Service access to an outdoor equipment cabinet is through one side, and this is its cover. A sponge gasket lies round the opening, inside a line with corners at (y, z) = (180, 180), (712, 180), (750, 267), (750, 785), (234, 785) and (180, 708), and pushes outward with about 440 N in all. Four M5 screws hold the cover at y = 180 and 750, z = 305 and 635. They pass through sleeves that press into 7.5 mm holes and set the gasket's height. A stiffening frame is bonded behind, with M5 nuts at y = 465, z = 305 and 635. The cover needs an earth connection and must fit cabinets of either hand. Forty a year.

Four screws make the cover quick to remove, at 110 N each from the gasket. The stiffening frame keeps the sheet flat between them, so the cover itself can be plain 2 mm DC01, cut by laser with no fold. Being flat, with only through holes, one piece serves left and right cabinets.

Its edge runs 60 mm outside the screw line, so it covers 690 x 725 mm with two corners cut off to follow the line, and rain has to find its way in behind that margin before it reaches the gasket. The corners are rounded to 8 mm.

Besides the four 7.5 mm sleeve holes there are two of 5.5 mm for the frame's upright, which back up the bond in the middle, and a 5 mm hole for an earth stud at y = 350, z = 660. The powder coat leaves the metal bare round the stud.

CAD program (build123d, mm):

```python
"""Tower panel."""

from build123d import *

X, Y, Z = Vector(1, 0, 0), Vector(0, 1, 0), Vector(0, 0, 1)
CLEAR = {3: 3.4, 4: 4.5, 5: 5.5, 6: 6.6, 8: 9, 10: 11, 12: 13.5}
STUD_HOLE = 5
SHEET = 2
PANEL_R = 8
GASKET_GAP = 4
SPACER_HOLE = 7.5
TOWER_L = 930
TOWER_H = 965
TOWER_FACE = 303
TOWER_INNER_FACE = 207
TOWER_OUTLINE = [(60, 0), (830, 0), (TOWER_L, 230), (TOWER_L, TOWER_H), (140, TOWER_H), (0, 765), (0, 75)]
TOWER_PANEL = 120
TOWER_SCREWS = 180
TOWER_PANEL_X, INNER_PANEL_X = TOWER_FACE + GASKET_GAP + SHEET, -TOWER_INNER_FACE - SHEET
SIDE_SCREW_Z = (305, 635)
PANEL_STUDS = {"rear": (Vector(-40, 0, 666), Y, -X), "inner": (Vector(INNER_PANEL_X, 355, 700), X, Z), "side": (Vector(TOWER_PANEL_X, 350, 660), -X, -Z)}


def aim(point, way=Z, x_dir=None):
    return Location(Plane(Vector(point), x_dir=x_dir, z_dir=way))


def outline(points, plane=Plane.XY):
    return Face(Wire.make_polygon([plane.from_local_coords(tuple(p)) for p in points]))


def sink(points, way, profile):
    """Cuts a round hole of (radius, depth) steps at each point."""
    cutter = Solid.revolve(outline([(0, 0), *profile, (0, profile[-1][1])] if profile[-1][0] else [(0, 0), *profile], Plane.XZ), 360, Axis.Z)
    with Locations(*[aim(p, way) for p in points]):
        add(cutter, mode=Mode.SUBTRACT)


def holes(points, way, d, depth):
    sink(points, way, [(d / 2, 0), (d / 2, depth)])


def inset(points, by):
    """A convex outline, counter-clockwise, moved inward."""
    moved = []
    for a, b, c in zip(points[-1:] + points[:-1], points, points[1:] + points[:1]):
        u, v = (Vector(b) - Vector(a)).normalized(), (Vector(c) - Vector(b)).normalized()
        moved.append(tuple(Vector(b) + Z.cross(u + v) * (by / (1 + u.dot(v))))[:2])
    return moved


def side_panel(t, shape, window=None, screws=(), d=SPACER_HOLE):
    with BuildPart() as panel:
        with BuildSketch(Plane.YZ) as sketch:
            Polygon(*shape, align=None)
            if window:
                Polygon(*window, align=None, mode=Mode.SUBTRACT)
            fillet(sketch.vertices(), PANEL_R)
            if screws:
                with Locations(*screws):
                    Circle(d / 2, mode=Mode.SUBTRACT)
        extrude(amount=t / 2, both=True)
    return panel.part


PANEL_OUTLINE = [(0, 0), *TOWER_OUTLINE[1:-1]]
TOWER_PANEL_SCREWS = [(y, z) for y in (TOWER_SCREWS, TOWER_L - TOWER_SCREWS) for z in SIDE_SCREW_Z]
UPRIGHT_SCREWS = [(TOWER_L / 2, z) for z in SIDE_SCREW_Z]

with BuildPart() as panel:
    add(side_panel(SHEET, inset(PANEL_OUTLINE, TOWER_PANEL), screws=TOWER_PANEL_SCREWS))
    holes([(-SHEET / 2, y, z) for y, z in UPRIGHT_SCREWS], X, CLEAR[5], SHEET)
    holes([(-SHEET / 2, *tuple(PANEL_STUDS["side"][0])[1:])], X, STUD_HOLE, SHEET)

result = panel.part
```
